Fat from a gas grill has to run into a small cup, and the tray that gathers it must come out to the rear without tools, yet stay put when the grill is rolled. Here x counts from the middle, y to the rear from the grill's centre, z from the rails' top.

- Two rails carry it from x ±301 out to upright guides at ±321.5. Each has an 11 mm hole at x ±311, y 212. The guides end at y 230, the rails at y 240.
- Fat drips from edges at x ±288, y −158 and y 148. The side edges hang 4.4 mm above the rails.
- The firebox sides end at y 233, between x 324 and 338, and can serve as a stop.
- Below hangs a wire frame with the cup, held by two M4 screws at x ±55, y 90. The cup's opening is 100 × 160 mm, centred at y 97.5.
- Hot fat, and scraping when cleaned.

Slopes towards one drain on all four sides, with fat-tight corners, call for a drawn pan. It is 0.6 mm DC01EK steel, enamelled so that fat scrapes off; on plain DC01 the enamel may flake off in fishscales after firing.

The opening is 594 × 388 mm and reaches at least 8 mm beyond every dripping edge. The floor's four sides fall at 7 degrees or more to a flat of 150 × 60 mm, 36 mm down, with a 70 × 36 mm drain over the cup. Beside the drain are the two screw holes, 5 mm before enamel.

The flange is 640 mm wide, which leaves 1.5 mm to each guide, and its front corners taper to find the way in. At the rear, ears reach out to x ±337 and stop against the firebox sides.

Two pips, 1.3 mm deep, drop into the rails' holes and hold the tray while the grill rolls. The rear edge turns down 16 mm as a grip: lift it slightly, then pull.

The part in CadQuery (millimetres):

```python
"""Drip tray. Here z counts from the flange's upper face, which lies the sheet's 0.6 mm (and the enamel under it) above the rails' top."""

import cadquery as cq

WIDTH = 1390
HALF_W, HALF_D = 338, 234  # cart and firebox
THIN = 0.6
T = 0.8
T_FRAME = 1.0
M4_HOLE = 4.5
ENAMEL_T = 0.25
FIRED_M4_HOLE = M4_HOLE + 2 * ENAMEL_T  # holes that the enamel narrows
INNER_X = HALF_W - T_FRAME
RIM_Y = HALF_D - T
TRAY_W, TRAY_FRONT, TRAY_REAR, TRAY_DEPTH, DRAIN_Y, DRAIN, DRAIN_R = 320, -180, 258, 36, 90, (70, 36), 8
TRAY_NOSE, TRAY_LIP = (9, 24), 16
PIP_X = 311
PIP_Y = 212
PIP_R = 8
PIP_H = 1.3
HOLDER_X = 55
BOTH = (1, -1)


def tray_form(under):
    """All that lies above the tray's upper face, or with under above its lower face."""
    sections = []
    for z, y, size, r in (0, 28, (594, 388), 24), (-8, 28, (574, 368), 14), (-TRAY_DEPTH, DRAIN_Y, (150, 60), 12):
        section = cq.Sketch().rect(size[0] + 0.7 * under, size[1] + 0.7 * under).vertices().fillet(r + 0.35 * under)
        sections.append(section.reset().moved(cq.Location((0, y, z - under))))
    slab = cq.Workplane(origin=(0, 0, -under)).box(
        2 * TRAY_W + 100, 2 * TRAY_REAR + 100, 20, centered=(True, True, False)
    )
    form = (
        cq.Workplane()
        .placeSketch(*sections)
        .loft(ruled=True)
        .union(slab)
        .edges(cq.selectors.BoxSelector((-310, -180, -under - 0.1), (310, 235, -under + 0.1)))
        .fillet(4 - under)
    )
    pip = cq.Workplane().sphere(PIP_R - THIN + under).rotate((0, 0, 0), (1, 0, 0), 90)
    for s in BOTH:
        form = form.union(pip.translate((s * PIP_X, PIP_Y, PIP_R - PIP_H - THIN)))
    # the rear edge is turned down, to pull by
    rear = cq.Workplane(origin=(0, TRAY_REAR - under, -TRAY_DEPTH)).box(
        2 * TRAY_W + 100, 50 + under, TRAY_DEPTH, centered=(True, False, False)
    )
    return (
        form.union(rear)
        .edges("|X")
        .edges(cq.selectors.NearestToPointSelector((0, TRAY_REAR, 0)))
        .fillet(4 - under)
    )


half = [(TRAY_W - TRAY_NOSE[0], TRAY_FRONT), (TRAY_W, TRAY_FRONT + TRAY_NOSE[1]), (TRAY_W, RIM_Y), (INNER_X, RIM_Y), (INNER_X, TRAY_REAR + 5)]

# a tapered nose, and ears that stop it against the sides
plan = (
    cq.Workplane()
    .polyline(half + [(-x, y) for x, y in half[::-1]])
    .close()
    .extrude(-2 * TRAY_DEPTH)
    .edges("|Z")
    .filter(lambda e: e.Center().y < 0 or abs(e.Center().x) > TRAY_W + 1)
    .fillet(4)
)
drain = (
    cq.Workplane(origin=(0, DRAIN_Y, 0))
    .rect(*DRAIN)
    .extrude(-2 * TRAY_DEPTH)
    .edges("|Z")
    .fillet(DRAIN_R)
)
below_lip = cq.Workplane(origin=(0, TRAY_REAR, -TRAY_LIP - TRAY_DEPTH)).box(
    WIDTH, 20, TRAY_DEPTH, centered=(True, True, False)
)
holder_holes = (
    cq.Workplane()
    .pushPoints([(s * HOLDER_X, DRAIN_Y) for s in BOTH])
    .circle(FIRED_M4_HOLE / 2)
    .extrude(-2 * TRAY_DEPTH)
)

tray = (
    tray_form(THIN)
    .cut(tray_form(0))
    .intersect(plan)
    .cut(drain)
    .cut(below_lip)
    .cut(holder_holes)
)

result = tray
```
